Top shell of a toy's remote control, held by small hands. Datum: the remote's centre, on the joint with the back shell; y towards the nose. The outline there is 111 x 59 mm.

The board's top is 2.6 mm up. On it lies a 0.8 mm rubber mat, which must stay put. Its keys stand 8 mm up and sink 0.85 mm. Each hangs on a flexing skirt, which starts 1 mm outside the key and rises 0.9 mm from the mat.

Ovals (x, y, width x height, turn in degrees): stop 0, 26.2, 11.3x9.3; 19.8, 12.3, 10.6x9, 10; 0, -2, 13.5x10.6; 0, -15.4, 13.7x10.8; 0, -45, 13x10.6; and in mirrored pairs 18, 0, 13.3x10.5, 12; 16.8, -13.7, 13.4x10.6, 12; 11.3, -27.4, 17x11, 8; 14.2, -39.8, 12.4x10.6, 15.

Four triangular arrows point away from stop: base 21.6 wide at 9.2 mm, tip at 21 mm; the side pair 2.5 mm further out. These sizes are to sharp corners, which are then rounded by 1.3 mm.

A 3 mm lamp stands at (-14.7, 40.7). A 3 mm emitter lies on the joint, its flange at y = 50.2. Screws (2.3 x 8) come from below at (±9, 46.4) and (±22.3, -22.3), from wells ending at -3 mm, with a 1.6 mm floor under each head.

The shell has to guide 17 keys and hold the mat without touching its moving parts. It is an ABS moulding, 6 mm high with a 1.6 mm wall, and everything inside points down, so it draws straight off the core.

Each key has a hole 0.2 mm larger all round and stands 2 mm proud, more than its 0.85 mm of travel, so it never sinks below the face. An oval dish, 0.5 mm deep, surrounds the stop key, so that a finger finds it without looking.

Nine stepped pins between the keys hold the mat. The 1.3 mm tip goes through it to the board and stops it from creeping; the 2.4 mm shoulder ends at the mat's top, 3.4 mm up, and keeps it from lifting.

Four 4.8 mm bosses reach 3 mm below the joint, so the screws get 7.4 mm of pilot hole in a shallow shell. A saddle at the nose grips the emitter by its flange. The outer edge has a 2.6 mm radius.

CAD program (CadQuery, mm):

```python
"""Remote front."""

import math
import cadquery as cq

DRAFT = 0.7
LINE_W, LINE_DEEP = 0.6, 0.2  # panel lines
SCREW = (2.3, 8, 4.4, 1.9)
BOARD_T = 1.2
REMOTE_HALF = [(0, 55.5), (15, 51.8), (25.2, 40.5), (29, 26), (29.5, 10), (28.2, -14), (25.4, -36), (16.8, -51), (0, -55.5)]
REMOTE_FACE = 6
REMOTE_WALL = 1.6
REMOTE_EDGE = 2.6
PAD_Y, ARROW, ARROW_SPREAD = 26.2, [(0, 21, 1.3), (-10.8, 9.2, 1.3), (10.8, 9.2, 1.3)], 2.5  # the side arrows stand so much further out
ROUND_KEYS = [(0, PAD_Y, 11.3, 9.3, 0), (19.8, 12.3, 10.6, 9, 10), (0, -2, 13.5, 10.6, 0), (0, -15.4, 13.7, 10.8, 0), (0, -45, 13, 10.6, 0),
              *[(s * x, y, w, h, s * turn) for s in (-1, 1) for x, y, w, h, turn in ((18, 0, 13.3, 10.5, 12), (16.8, -13.7, 13.4, 10.6, 12), (11.3, -27.4, 17, 11, 8), (14.2, -39.8, 12.4, 10.6, 15))]]  # x, y, width, height, turn
REMOTE_LINES = [(26.5, 4, -1.8), (26, -10.5, -16.3), (24.5, -22.5, -28.6)]  # the end of each arc, and its height in the middle
LAMP_AT, EMITTER_Y = (-14.7, 40.7), 50.2
STOP_DISH = (19, 14.5, 2, 0.5)  # round the stop key: width, height, width of its slope, depth
MAT_T = 0.8
MAT_ROOM = 1.8
MAT_PIN_D = (2.4, 1.3)  # shoulder, tip
MAT_PINS = [(s * x, y) for x, y in ((19, 37.5), (11, 7.5), (8.6, -7.6), (21.6, -32.8)) for s in (-1, 1)] + [(0, -34.5)]
REMOTE_BOARD_AT = REMOTE_FACE - REMOTE_WALL - MAT_ROOM - BOARD_T
MAT_AT = REMOTE_BOARD_AT + BOARD_T
LED_D = 3
LED_FLANGE = 3.8
REMOTE_SCREWS, REMOTE_JOINT = [(s * x, y) for x, y in ((9, 46.4), (22.3, -22.3)) for s in (-1, 1)], -3


def both_ways(half):
    """The whole of an outline of which the half at +u is given, from the top down."""
    return [*half, *[(-p[0], *p[1:]) for p in reversed(half) if p[0]]]


def smooth(points):
    """A closed spline, which is level at its first point."""
    return cq.Workplane("XY").spline([*points, points[0]], tangents=[(1, 0), (1, 0)], scale=False, makeWire=True).val()


def grown(wire, by):
    """A wire stretched outward about its middle."""
    if not by:
        return wire
    box = wire.BoundingBox()
    fu, fv, c = 1 + 2 * by / box.xlen, 1 + 2 * by / box.ylen, box.center
    return wire.transformGeometry(cq.Matrix([[fu, 0, 0, c.x * (1 - fu)], [0, fv, 0, c.y * (1 - fv)], [0, 0, 1, 0], [0, 0, 0, 1]]))


def remote_body(wall=0.0):
    """The face's half, or what lies inside a wall of it."""
    root, tip = (-1 if wall else 0), REMOTE_FACE - wall
    wide = grown(smooth(both_ways(REMOTE_HALF)), -wall)
    narrow = grown(wide, -(tip - root) * math.tan(math.radians(1)))
    body = cq.Solid.makeLoft([wide.moved(cq.Location((0, 0, root))), narrow.moved(cq.Location((0, 0, tip)))], True)
    return cq.Workplane(obj=body).faces(">Z").edges().fillet(REMOTE_EDGE - wall)


def placed(shape, points):
    """Copies of a shape at points."""
    return cq.Workplane("XY").pushPoints(points).eachpoint(lambda loc: shape.moved(loc), True)


def pins(points, d, root, tip, draft=DRAFT):
    """Drafted pins that hang from root: d at their tips."""
    wide = d / 2 + (root - tip) * math.tan(math.radians(draft))
    return placed(cq.Solid.makeCone(d / 2, wide, root - tip, cq.Vector(0, 0, tip), cq.Vector(0, 0, 1)), points)


def pilots(points, tip, floor, lead=0.3, draft=0.55):
    """The cored holes in which screws form their thread, with a lead-in chamfer at the mouth."""
    r = (0.8 * SCREW[0] - 0.02 * (floor - tip)) / 2
    wide = r + (floor - tip) * math.tan(math.radians(draft))
    hole = (
        cq.Workplane("XZ")
        .polyline([(0, tip - lead), (wide + lead, tip - lead), (wide + lead, tip), (wide, tip + lead), (r, floor), (0, floor)])
        .close()
        .revolve(360, (0, 0, 0), (0, 1, 0))
    )
    return placed(hole.val(), points)


front = remote_body().cut(remote_body(REMOTE_WALL))

for x, y, middle in REMOTE_LINES:
    line = (
        cq.Workplane("XY", origin=(0, 0, REMOTE_FACE))
        .moveTo(-x, y)
        .threePointArc((0, middle), (x, y))
        .offset2D(LINE_W * 0.7 / 2)
        .extrude(-LINE_DEEP)
    )
    front = front.cut(line)

w, h, slope, deep = STOP_DISH
dish = (
    cq.Workplane("XY", origin=(0, PAD_Y, REMOTE_FACE))
    .ellipse(w / 2, h / 2)
    .workplane(offset=-deep)
    .ellipse(w / 2 - slope, h / 2 - slope)
    .loft(ruled=True)
)
front = front.cut(dish)

for d, tip in zip(MAT_PIN_D, (MAT_AT + MAT_T, MAT_AT)):  # each pin's shoulder holds the mat down, and its tip goes through it to the board
    front = front.union(pins(MAT_PINS, d, REMOTE_FACE - 1, tip))

# openings for the keys and the lamp
key_gap = 0.2
key_z = REMOTE_FACE - REMOTE_WALL - 0.5
key_h = REMOTE_FACE + 1 - key_z
arrow = (
    cq.Workplane("XY", origin=(0, 0, key_z))
    .polyline([c[:2] for c in ARROW])
    .close()
    .offset2D(key_gap, "intersection")
    .extrude(key_h)
    .edges("|Z")
    .fillet(ARROW[0][2] + key_gap)
)
for k in range(4):
    front = front.cut(
        arrow.translate((0, ARROW_SPREAD * (k % 2), 0)).rotate((0, 0, 0), (0, 0, 1), 90 * k).translate((0, PAD_Y, 0))
    )
for x, y, w, h, turn in ROUND_KEYS:
    key = cq.Workplane("XY", origin=(0, 0, key_z)).ellipse(w / 2 + key_gap, h / 2 + key_gap).extrude(key_h)
    front = front.cut(key.rotate((0, 0, 0), (0, 0, 1), turn).translate((x, y, 0)))
front = front.cut(cq.Workplane("XY", origin=(*LAMP_AT, key_z)).circle((LED_D + 0.2) / 2).extrude(key_h))

# the seat of the infrared lamp
widening = 2 * 20 * math.tan(math.radians(0.55))
cradle = (
    cq.Workplane("XY", origin=(0, EMITTER_Y + 0.45, 0))
    .rect(6.4, 3.1)
    .workplane(offset=20)
    .rect(6.4 + widening, 3.1 + widening)
    .loft(ruled=True)
    .intersect(remote_body(REMOTE_WALL / 2))
)
front = front.union(cradle)
for d, y0, y1 in ((LED_D + 0.1, EMITTER_Y - 3, 58), (LED_FLANGE + 0.2, EMITTER_Y - 0.05, EMITTER_Y + 1.05)):
    front = front.cut(cq.Workplane("XZ", origin=(0, y0, 0)).circle(d / 2).extrude(y0 - y1))

# screw bosses
front = front.union(pins(REMOTE_SCREWS, 2 * SCREW[0] + 0.2, REMOTE_FACE - 1, REMOTE_JOINT, 0.6))
front = front.cut(pilots(REMOTE_SCREWS, REMOTE_JOINT, REMOTE_FACE - REMOTE_WALL))

result = front
```
